A position sensor is strapped under each lifting cylinder of a plate flipper, and its thin rod must follow the piston rod. Design the link between them.

Take the centre of the piston rod's eye as the datum, x along the cylinder and away from the barrel, z up. The eye's clamp has a flat underside at z = -44, 50 mm wide, from x = -105 to -55, with M8 threads 16 mm deep at x = -92 and -68. The eye itself is 88 mm round. The sensor's rod runs along x at z = -73. It ends in a shoulder at x = -25.4 and 12 mm of M6 thread, which takes a 7 mm lock nut.

The only load is the sensor's light friction, over 478 mm of travel. The sensor is offered up from below, after your part is on. Oil mist and grit; 80 a year.

The sensor's friction is small, so stiffness and easy fitting decide. An angle of 3.4 mm S235, laser-cut, folded once and zinc-plated, is enough. At 30 mm wide it stays within the clamp's 50 mm.

The long leg lies on the clamp's underside and is held by two M8 screws through 9 mm holes. It runs on 33 mm past the clamp, then turns down with a 4 mm inside radius. The short leg lies between x = -25.4 and -22, so the rod's shoulder bears on one face and the nut on the other. Leg and nut together take 10.4 of the 12 mm of thread.

A plain hole would have to be threaded over the rod's end. A 6.6 mm slot, open at the bottom, lets the rod come straight up to z = -73.

CAD program (build123d, mm):

```python
"""Transducer bracket."""

from build123d import *

T4 = 3.42
CLEAR = {5: 5.5, 6: 6.6, 8: 9, 10: 11, 12: 13.5, 16: 17.5}  # clearance holes
CYL_TUBE = 102
EYE_NECK = 105
EYE_CLAMP = -44
SENSOR_Z = -CYL_TUBE / 2 - 22
BRACKET_X, BRACKET_W, BRACKET_SCREWS = -22, 30, (-92, -68)  # from the rod pin


def outline(points, radius=0):
    """A closed outline, with all its corners rounded if a radius is given."""
    area = sum(a[0] * b[1] - b[0] * a[1] for a, b in zip(points, [*points[1:], points[0]]))
    with BuildSketch(mode=Mode.PRIVATE) as shape:
        Polygon(*(points if area > 0 else points[::-1]), align=None)
        if radius:
            fillet(shape.vertices(), radius)
    return shape.sketch


def bent_section(points, thickness, radius):
    """A bent strip seen on edge: the metal lies to the right of the line through the points."""
    ways = [(Vector(*b) - Vector(*a)).normalized() for a, b in zip(points, points[1:])]
    rights = [Vector(w.Y, -w.X) for w in ways]
    mitres = [rights[0], *((a + b) / (1 + a.dot(b)) for a, b in zip(rights, rights[1:])), rights[-1]]
    left, right = [Vector(*p) for p in points], [Vector(*p) + m * thickness for p, m in zip(points, mitres)]
    with BuildSketch(mode=Mode.PRIVATE) as section:
        add(outline([(p.X, p.Y) for p in left + right[::-1]]))
        for k, (a, b) in enumerate(zip(ways, ways[1:]), 1):
            inner, outer = (left[k], right[k]) if a.cross(b).Z > 0 else (right[k], left[k])
            fillet(section.vertices().sort_by_distance(inner)[0], radius)
            fillet(section.vertices().sort_by_distance(outer)[0], radius + thickness)
    return section.sketch


BRACKET_LINE = [(-EYE_NECK + 3, EYE_CLAMP), (BRACKET_X, EYE_CLAMP), (BRACKET_X, SENSOR_Z - 14)]
BRACKET_BEND = 4

with BuildPart() as bracket:
    with BuildSketch(Plane.XZ):
        add(bent_section(BRACKET_LINE, T4, BRACKET_BEND))
    extrude(amount=BRACKET_W / 2, both=True)
    with Locations(*[(x, 0, EYE_CLAMP) for x in BRACKET_SCREWS]):
        Hole(CLEAR[8] / 2, 2 * T4)
    with BuildSketch(Plane.YZ.offset(BRACKET_X)):
        with Locations((0, BRACKET_LINE[-1][1])):
            SlotCenterToCenter(2 * (SENSOR_Z - BRACKET_LINE[-1][1]), CLEAR[6], rotation=90)  # open, so that the transducer goes in from below
    extrude(amount=-T4, mode=Mode.SUBTRACT)

result = bracket.part
```
